- Frame for a forearm's spring balance, between two side arms 41 mm apart. 200 a year.
- Datum: elbow axis; x along the forearm, z up, y across from the middle.
- Roller: 9.2 x 6 wide, at (22, -29.3), on a 4 mm pin; up to 212 N, about 130 of it upward.
- Two cams sweep radius 12.1 about (57.5, -26), y -10.5 to 3.5.
- At (93.5, -14.5): drum of 40, y -20.2 to -7.1; worm wheel of 25.6, 6 wide, on the middle. A 4 mm pin in the wheel, at radius 7.2, must stop after 60° each way.
- Upright worm at x = 76.7: thread 11.2, upper journal 5, shoulder at z = -7.5, lower journal 11.5 from z = -32 to -25.5.
- Arms carry the cam and drum axles, 4 and up to 7.4 mm thick in here; their M3 screws sit at (54.5, -19) and (68, -11).
- Battery tray screws on at z = 1.5, x = 97.5, y = 7 and 14.
- Keep clear: radius 50.6 about the elbow, above z = -23.4.
- Scoop cover on top: its underside climbs at 30° through (64, -6.5). Its 12.4 mm boss, with an M3 screw, seats at (65.6, -7.2) on the middle, square to that slope.
- Wet at times.

This is a block full of crossing pockets, some curved and some open on one side only. Milling would need many set-ups, and 200 a year don't call for a mould, so it is sintered in PA12.

Every pocket opens the way its piece goes in: roller, cams and worm from below, wheel from the wrist's end, drum from the side. The cams have 0.4 mm of radial room and the drum 0.8. Since the side arms carry the heavy axles, their bores here only clear them.

The roller's pin does bear on the nylon. A fork 26 mm wide, slotted 6.4 for the roller, gives it 19.6 mm of length: 212 / (4 x 19.6) = 2.7 MPa. The side arms shut the pin in.

The fork's root is deeper than the case behind it. Each leg is lifted by 65 N, and beside the cams, at x = 50, one hangs on nylon only 9.8 wide. With the case's underside running straight on at z = -29.4, that root would be 5.7 high: 65 x 28 / (9.8 x 5.7² / 6) = 34 MPa. Sintered PA12 breaks at about 48 and should bear no more than about 15 for years. So from x = 36 to 56 the case is 41 wide and reaches down to z = -32.5, outside the roller's slot and the cams' room; 8.8 high, the root bears 65 x 28 / (9.8 x 8.8² / 6) = 14 MPa.

An arc slot 4.4 wide stops the wheel's pin at both ends. The screws through the arms go into M3 inserts, as nylon threads would wear with service. The tray's two screws cut their own threads in 2.3 mm holes.

CAD program (CadQuery, mm):

```python
"""Balance case."""

import math
import cadquery as cq

SCOOP_AT = (44, -16)
SCOOP_SLOPE = 30
SCOOP_FLOOR = -21.6
SCOOP_WALL = 1.8
NOSE_SWEEP = 48.8
COVER_SCREW_X = 64
ARM_IN = 20.5
CASE_SCREWS = [(54.5, -19), (68, -11)]
ROLLER_PIN, ROLLER_FORK = 4, 13
ROLLER_AT = (22, -29.3)
SHEAVE_AT = (57.5, -26)
SHEAVE_ROOM = 12.5
SHEAVE_W = 7
SHEAVE_AXLE = 4
BARREL_AT = (93.5, -14.5)
BARREL_R = 20
BARREL_Y = (-20.2, -7.1)
BALANCE_M, BALANCE_Z, BALANCE_WORM_D, BALANCE_FACE, BALANCE_TURNS, LIMIT_R, LIMIT_D = 0.8, 30, 9.6, 6, 10, 7.2, 4
CASE_END = 102
CASE_TOP = 1.5
TRAY_SCREWS = [(97.5, 7), (97.5, 14)]
Y = cq.Vector(0, 1, 0)
Z = cq.Vector(0, 0, 1)


def polar(r, angle, centre=(0, 0)):
    return centre[0] + r * math.cos(math.radians(angle)), centre[1] + r * math.sin(math.radians(angle))


def side_view(y):
    """A workplane for a side view, drawn in x and z; extrude by a negative amount to go along +y."""
    return cq.Workplane("XZ", origin=(0, y, 0))


def outline(points, y0, y1):
    """A side view from y0 to y1, whose points may carry a corner radius."""
    body = side_view(y0).polyline([p[:2] for p in points]).close().extrude(y0 - y1)
    for x, z, radius in (p for p in points if len(p) == 3):
        body = body.edges(cq.selectors.NearestToPointSelector((x, (y0 + y1) / 2, z))).fillet(radius)
    return body


def belt(a, ra, b, rb, y0, y1):
    """Two circles and the tangents between them, from y0 to y1."""
    way = math.degrees(math.atan2(b[1] - a[1], b[0] - a[0]))
    side = math.degrees(math.acos((ra - rb) / math.dist(a, b)))
    p, q, r, s = polar(ra, way + side, a), polar(ra, way - side, a), polar(rb, way - side, b), polar(rb, way + side, b)
    return (
        side_view(y0)
        .moveTo(*p)
        .threePointArc(polar(ra, way + 180, a), q)
        .lineTo(*r)
        .threePointArc(polar(rb, way, b), s)
        .close()
        .extrude(y0 - y1)
    )


def rod(start, way, d, length):
    return cq.Workplane(cq.Plane(origin=start, normal=way)).circle(d / 2).extrude(length)


def axle(at, r, y0, y1):
    return side_view(y0).moveTo(*at).circle(r).extrude(y0 - y1)


def block(x0, x1, y0, y1, z0, z1):
    return cq.Workplane("XY").box(x1 - x0, y1 - y0, z1 - z0, centered=False).translate((x0, y0, z0))


def insert_seat(at, way, d, length, depth):
    return rod(at - way * 0.5, way, d + 1, length + 0.5).union(rod(at, way, d + 0.4, depth))


WORM_X = BARREL_AT[0] - (BALANCE_M * BALANCE_Z + BALANCE_WORM_D) / 2
slope = math.radians(SCOOP_SLOPE)
SCOOP_PLANE = cq.Plane(origin=(SCOOP_AT[0], 0, SCOOP_AT[1]), xDir=(0, 1, 0), normal=(math.cos(slope), 0, math.sin(slope)))  # y is square to its floor
COVER_SCREW_AT = SCOOP_PLANE.toWorldCoords((0, 0, (COVER_SCREW_X - SCOOP_AT[0]) / math.cos(slope)))
COVER_BOSS = 3.2
LIMIT_SWING = 180 * BALANCE_TURNS / BALANCE_Z
WORM_TOP = 7

bx, bz = BARREL_AT
case = outline([(42, -29.5, 1), (CASE_END, -28.5, 2), (CASE_END, CASE_TOP, 1), (79, CASE_TOP), (50.5, -15), (46, -17, 1), (42, -21, 1)], -ARM_IN, ARM_IN)
floor = SCOOP_FLOOR - SCOOP_WALL - 0.3  # room for the scoop cover
case = (
    case
    .cut(axle((0, 0), NOSE_SWEEP + SCOOP_WALL + 0.3, -21, 21).intersect(block(0, 60, -30, 30, floor, 0)))
    .cut(block(41, 50, -21, 21, floor, 0))
    .union(belt(ROLLER_AT, 4.6, (46, -29), 4.9, -ROLLER_FORK, ROLLER_FORK))
    .union(block(36, 56, -ARM_IN, ARM_IN, -32.5, floor))  # the fork's root, deep enough for the roller's pull
    .union(rod((WORM_X, 0, -32), Z, 15.5, 6))
    .cut(block(10, 50, -3.2, 3.2, -40, -20))  # roller and first cord
)

sheave_y = (-1.5 * SHEAVE_W - 0.2, SHEAVE_W / 2 + 0.2)
case = (
    case
    .cut(axle(SHEAVE_AT, SHEAVE_ROOM, *sheave_y))
    .cut(block(45, SHEAVE_AT[0] + SHEAVE_ROOM, *sheave_y, -40, SHEAVE_AT[1]))
    .cut(block(45, 57, *sheave_y, SHEAVE_AT[1], 0))
    .cut(axle(BARREL_AT, BARREL_R + 0.8, -21, BARREL_Y[1] + 0.2))
    .cut(block(68, bx, -12, BARREL_Y[1] + 0.2, -40, -27))
)

tip = BALANCE_M * (BALANCE_Z / 2 + 1) + 0.5
case = (
    case
    .cut(axle(BARREL_AT, tip, -BALANCE_FACE / 2 - 0.2, BALANCE_FACE / 2 + 0.2))
    .cut(block(bx, 120, -BALANCE_FACE / 2 - 0.2, BALANCE_FACE / 2 + 0.2, bz - tip, bz + tip))
    .cut(rod((WORM_X, 0, bz + WORM_TOP + 0.1), -Z, 11.8, 30))
    .cut(rod((WORM_X, 0, bz), Z, 5.2, 20))
    .cut(axle(ROLLER_AT, ROLLER_PIN / 2 + 0.15, -21, 21))  # the side arms shut the pin in
    .cut(axle(SHEAVE_AT, SHEAVE_AXLE / 2 + 0.1, -21, 21))
    .cut(axle(BARREL_AT, 3.9, -21, 21))
)

# the wheel's pin runs in this slot for the worm's ten turns
start, end = 270 - LIMIT_SWING + 1.5, 270 + LIMIT_SWING - 1.5
half = (LIMIT_D + 0.4) / 2
inner, outer = LIMIT_R - half, LIMIT_R + half
limit_slot = (
    side_view(BALANCE_FACE / 2)
    .moveTo(*polar(outer, start, BARREL_AT))
    .threePointArc(polar(outer, 270, BARREL_AT), polar(outer, end, BARREL_AT))
    .threePointArc(polar(half, end + 90, polar(LIMIT_R, end, BARREL_AT)), polar(inner, end, BARREL_AT))
    .threePointArc(polar(inner, 270, BARREL_AT), polar(inner, start, BARREL_AT))
    .threePointArc(polar(half, start - 90, polar(LIMIT_R, start, BARREL_AT)), polar(outer, start, BARREL_AT))
    .close()
    .extrude(-ARM_IN)
)
case = case.cut(limit_slot)
case = case.cut(outline([(73, -26, 2), (82.5, -26, 2), (82.5, -3, 2), (73, -7, 2)], 8, 21))

for side in (-1, 1):
    for x, z in CASE_SCREWS:
        case = case.cut(insert_seat(cq.Vector(x, side * ARM_IN, z), Y * -side, 3, 4, 5))

seat = COVER_SCREW_AT - SCOOP_PLANE.yDir * COVER_BOSS
case = case.cut(rod(seat, SCOOP_PLANE.yDir, 13, 4)).cut(insert_seat(seat, -SCOOP_PLANE.yDir, 3, 4, 5.3))
for p in TRAY_SCREWS:
    case = case.cut(rod((*p, CASE_TOP), -Z, 2.3, 7.5))

result = case
```
